Seven identical contacts carry 5 V supply, backup battery, data and screen through the plastic encoder socket on top of a motor. Heights are from the housing's top face.

- The cable plug's female contacts take a 1 mm round pin whose tip stands at 6.6 mm.
- Plastic is moulded round the pin from −0.8 to 2.2 mm. It must hold the pin against repeated plugging and unplugging.
- Below the plastic, a thin lead core, 0.5 mm over its insulation, is soldered on.
- Six pins stand on a 4 mm circle round the seventh, so centres are 2 mm apart.
- Currents are at most 0.15 A, and some signals are weak; contact must stay reliable for years.
- Seven a motor make 420,000 a year.

A round pin with one collar, wanted by the hundred thousand, suits cold heading from wire: the collar is upset from the metal and nothing is cut away. Brass C260 heads well and solders easily. Gold plating keeps contact resistance low for the weak signals.

The pin is 1 mm across and 9.6 mm long, from −3.0 to 6.6 mm. Its tail leaves 2.2 mm bare under the plastic for the soldered core.

The collar, 1.5 mm across and 0.4 mm thick, lies at 0.55 to 0.95 mm, well inside the plastic. It locks the pin against both push and pull, and still leaves 0.5 mm of plastic between neighbouring collars. The tip narrows to 0.6 mm over its last 0.4 mm, so it finds the plug's contact.

The model, in build123d:

```python
"""Encoder pin."""

from build123d import *

SOCKET_SPIGOT_L = 0.8
SOCKET_RECESS = 0.95
CONTACT_D = 1
CONTACT_TIP = 6.6
CONTACT_TAIL = 2.2
CONTACT_COLLAR_D, CONTACT_COLLAR_T = 1.5, 0.4


def half_section(points):
    """A profile (radius, z) to revolve about Z; a third number rounds that corner."""
    with BuildSketch(Plane.XZ) as sketch:
        with BuildLine():
            Polyline(*[p[:2] for p in points], close=True)
        make_face()
        for r, z, radius in [p for p in points if len(p) == 3]:
            fillet(sketch.vertices().sort_by_distance((r, z, 0))[0], radius)
    return sketch.sketch


def contact_profile():
    r, collar, tail = CONTACT_D / 2, SOCKET_RECESS, -SOCKET_SPIGOT_L - CONTACT_TAIL
    return [(0, tail), (r, tail), (r, collar - CONTACT_COLLAR_T), (CONTACT_COLLAR_D / 2, collar - CONTACT_COLLAR_T), (CONTACT_COLLAR_D / 2, collar), (r, collar),
            (r, CONTACT_TIP - 0.4), (r - 0.2, CONTACT_TIP), (0, CONTACT_TIP)]


with BuildPart() as pin:
    revolve(half_section(contact_profile()), Axis.Z)

result = pin.part
```
